Please design the cover that closes a robot's shoulder drive over its motor. It is what visitors see, and fitters remove it to change the motor. Datum: motor axis, z = 0 on the cover's rim, z away from the housing.

The housing's rim is a capsule with centres at y = ±20: its land runs from 63 to 75.7 mm radius. M4 threads lie at (±70, ±24) and (0, ±90). A 2 mm foam gasket between them seals to IP54 and should be squeezed by about a third, no more.

Inside, the motor is 60 mm square and reaches z = 148. Its plugs stand out to 46 mm from the axis on one long-axis side, and leads lie at 61 mm near the rim. There is no load beyond handling and the pull of the screws. The yearly need is 180.

I choose injection moulding in ABS. The shell is 156 mm deep, and thermoforming would thin it and control only one face; here both faces count. At 180 a year the mould serves for years, and the parts come out coloured.

The wall is 3 mm. The sides taper from 75.5 mm radius at the rim to about 64 mm where the rounded end begins, which frees the part from the mould and leaves about 5 mm over the motor's end.

The six screws sit in scalloped recesses that open outward, so a key reaches them straight. The floor there is 4 mm. Under each screw a 7 mm foot stands out 1.35 mm and meets the housing. It stops the 2 mm foam at 1.35 mm, as long as the screw is tightened to no more than 0.4 N m beyond its running torque. That pulls about 500 N, or 22 MPa on the 22.6 mm² of the foot round its 4.5 mm hole; ABS yields at about 40 MPa. The 3 N m that is usual for a steel M4 would put 166 MPa on the foot and crush it, so the fitters' instructions must state the 0.4 N m. A bead of 77 mm radius and 2.5 mm height runs round the rim and overhangs the joint by about 1 mm.

The model, in FreeCAD:

```python
"""Motor cover."""

import math

import FreeCAD as App
import Part
from FreeCAD import Vector

CLEARANCE = {3: 3.4, 4: 4.5, 5: 5.5, 6: 6.6, 8: 9, 12: 13.5}
DRAFT = 2
POD_STRAIGHT = 20
COVER_R, COVER_L, COVER_WALL, COVER_FLANGE = 75.5, 156, 3, 4
BEAD_R, BEAD_H = 77, 2.5
COVER_SIDE = [(COVER_R, 0, 0), (75, 14, 80), (65, 68, 150), (63, COVER_L, 46)]  # radius, height, rounding
COVER_SCREW_R, COVER_SCREW_Y, FLUTE_R, FLUTE_OUT, FLUTE_DRAFT = 70, 24, 15, 11.2, 0.6
COVER_SCREWS = [(i * COVER_SCREW_R, j * COVER_SCREW_Y) for i in (-1, 1) for j in (-1, 1)] + [(0, j * (COVER_SCREW_R + POD_STRAIGHT)) for j in (-1, 1)]
GASKET_FITTED = 1.35
FOOT_D = 7


def slope(angle):
    return math.tan(math.radians(angle))


def outline(corners):
    """A face at y = POD_STRAIGHT through corners (x, z), or (x, z, radius) where the corner is rounded."""
    points = [Vector(c[0], POD_STRAIGHT, c[1]) for c in corners]
    bends = []
    for i, c in enumerate(corners):
        p = points[i]
        if len(c) > 2 and c[2]:
            r = c[2]
            u = (points[i - 1] - p).normalize()
            v = (points[(i + 1) % len(points)] - p).normalize()
            half = u.getAngle(v) / 2
            start = p + u * (r / math.tan(half))
            middle = p + (u + v).normalize() * (r / math.sin(half) - r)
            end = p + v * (r / math.tan(half))
            bends.append((start, middle, end))
        else:
            bends.append((p,))
    edges = []
    for i, bend in enumerate(bends):
        edges.append(Part.LineSegment(bends[i - 1][-1], bend[0]).toShape())
        if len(bend) > 1:
            edges.append(Part.Arc(*bend).toShape())
    return Part.Face(Part.Wire(edges))


def stadium(corners):
    """The solid with a half section (x, z) carried round a stadium: two round ends and the straight between."""
    half = outline(corners)
    end = half.revolve(Vector(0, POD_STRAIGHT, 0), Vector(0, 0, 1), 180)
    straight = half.extrude(Vector(0, -2 * POD_STRAIGHT, 0))
    others = [s.rotated(Vector(0, 0, 0), Vector(0, 0, 1), 180) for s in (end, straight)]
    return end.multiFuse([straight] + others).removeSplitter()


def capsule(wall):
    """The cover's outside, or with a wall the room in it."""
    side = [(r - wall, z - wall if z == COVER_L else z, round_ and round_ + (wall if z == COVER_SIDE[2][1] else -wall)) for r, z, round_ in COVER_SIDE]
    return stadium([(0, 0)] + side + [(0, COVER_L - wall)])


FLUTES = [(x + FLUTE_OUT * x / COVER_SCREW_R, y) if x else (0, y + FLUTE_OUT * y / abs(y)) for x, y in COVER_SCREWS]


def flute(r, floor, x, y):
    """The hollow that a cover screw sits in, or the wall behind it; drafted for the mould."""
    end = 0.7 * COVER_L
    return Part.makeCone(
        r + (floor - COVER_FLANGE) * slope(FLUTE_DRAFT),
        r + (end - COVER_FLANGE) * slope(FLUTE_DRAFT),
        end - floor,
        Vector(x, y, floor),
    )


def cover_form(wall):
    """The cover's outside with its flutes, or with a wall the room in it."""
    form = capsule(wall)
    if not wall:
        bead = stadium([(0, 0), (BEAD_R, 0), (BEAD_R - BEAD_H * slope(DRAFT), BEAD_H, 1), (0, BEAD_H)])
        form = bead.fuse(form).removeSplitter()
    floor = -1 if wall else COVER_FLANGE
    return form.cut([flute(FLUTE_R + wall, floor, x, y) for x, y in FLUTES]).removeSplitter()


skin, room = cover_form(0), cover_form(COVER_WALL)
cover = skin.cut(room).removeSplitter()
feet = [Part.makeCylinder(FOOT_D / 2, GASKET_FITTED, Vector(x, y, -GASKET_FITTED)) for x, y in COVER_SCREWS]
cover = cover.multiFuse(feet).removeSplitter()
holes = [Part.makeCylinder(CLEARANCE[4] / 2, COVER_FLANGE + GASKET_FITTED, Vector(x, y, -GASKET_FITTED)) for x, y in COVER_SCREWS]
cover = cover.cut(holes).removeSplitter()

result = cover
Part.show(result)
```
